Please design the rotating top of a drone motor. It joins three things: the steel ring with the magnets, the shaft, and the propeller's hub. Depths are from its top face, where the hub sits.

The ring is 104 mm outside and 100.8 mm inside. Its upper edge lies 7 mm down and its magnets start 14 mm down; it is to be bonded. The shaft has a 12.05 mm step for pressing in and a 20 mm head that stays above the top face. A shim on the bearing stack meets the bell 10.7 mm down. The fixed coils end 11.5 mm down and reach out to radius 46.5. The hub brings four M4 screws at (±11, ±11).

The propeller lifts with 260 N and takes up to 11 N m, at up to 4,000 rpm. The motor is cooled only by air that the bell itself moves. 240 a year.

Shaft bore, ring seat and top face must run true to each other, so the bell is turned from a disc, in 7075 for the propeller's threads. Those run through the full 10.7 mm. The shaft's head lies on top, so lift pulls the bell against it and the press fit doesn't carry the 260 N.

For cooling, 16 radial slots 9 mm wide are milled 6.2 mm deep into the underside and act as a fan. An 18 mm cutter opens each one at the rim, just above the steel ring. At their inner ends 3.1 mm ribs remain between the slots.

The openings stop short of the ring's seat. That leaves an unbroken skirt 5.5 mm high and 100.7 mm across for the bond. At 11 N m the glue carries 218 N on the 1,580 mm2 above the skirt's lead-in chamfer, 0.14 MPa. The skirt's bore is 96 mm, clear of the coils.

The part in CadQuery (millimetres):

```python
"""Bell. Its fan slots open at the rim, above the skirt that the rotor ring is bonded on.

z = 0 is the motor's mounting face; the bell's top face lies at z = 46."""

import cadquery as cq

WAVE_HIGH = 0.8  # working height of the spring washer between the upper bearing and the shim
BOND = 0.08
MOTOR_D = 104
BEARING = (12, 28, 8)
HUB_TOP = 34
RING_BORE, RING_Z = 100.8, (9.2, 39)
SHIM_T = 0.5
BELL_Z, BELL_RIM, BELL_TOP, BELL_BOSS = HUB_TOP + WAVE_HIGH + SHIM_T, 44.5, 46, 48
SKIRT_Z, SKIRT_BORE = 33, 96  # the rotor ring's unbroken seat
FAN_SLOTS, FAN_W, FAN_R, FAN_TOP, FAN_MOUTH, FAN_MOUTH_R, FAN_MOUTH_H = 16, 9, (31, 43), 41.5, 18, 54, 3
SHAFT_SEAT = BEARING[0]
PROP_SCREWS = [(x, y) for x in (-11, 11) for y in (-11, 11)]  # four M4 on a 31 mm circle


def turn(profile):
    """Revolves a list of (diameter, height) about the z axis."""
    return cq.Workplane("XZ").polyline([(d / 2, z) for d, z in profile]).close().revolve(360, (0, 0, 0), (0, 1, 0))


BELL_UNDER = [(RING_BORE - 1, SKIRT_Z), (RING_BORE - BOND, SKIRT_Z + 0.5), (RING_BORE - BOND, RING_Z[1]), (MOTOR_D, RING_Z[1]), (MOTOR_D, BELL_RIM - 1.5)]
BELL_OVER = [(MOTOR_D - 4, BELL_RIM), (BELL_BOSS, BELL_TOP)]

fan_slots = (
    cq.Workplane("XY", origin=(0, 0, BELL_Z))
    .polarArray(sum(FAN_R) / 2, 0, 360, FAN_SLOTS)
    .slot2D(FAN_R[1] - FAN_R[0] + FAN_W, FAN_W)
    .extrude(FAN_TOP - BELL_Z)
)
fan_mouths = (
    cq.Workplane("XY", origin=(0, 0, FAN_TOP - FAN_MOUTH_H))
    .polarArray(FAN_MOUTH_R, 0, 360, FAN_SLOTS)
    .circle(FAN_MOUTH / 2)
    .extrude(FAN_MOUTH_H)
)
prop_holes = cq.Workplane("XY", origin=(0, 0, BELL_Z)).pushPoints(PROP_SCREWS).circle(4 / 2).extrude(BELL_TOP - BELL_Z)

bell = (
    turn([(SHAFT_SEAT, BELL_Z), (SKIRT_BORE, BELL_Z), (SKIRT_BORE, SKIRT_Z), *BELL_UNDER, *BELL_OVER, (SHAFT_SEAT + 1, BELL_TOP), (SHAFT_SEAT, BELL_TOP - 0.5)])
    .cut(fan_slots)
    .cut(fan_mouths)
    .cut(prop_holes)
)

result = bell
```
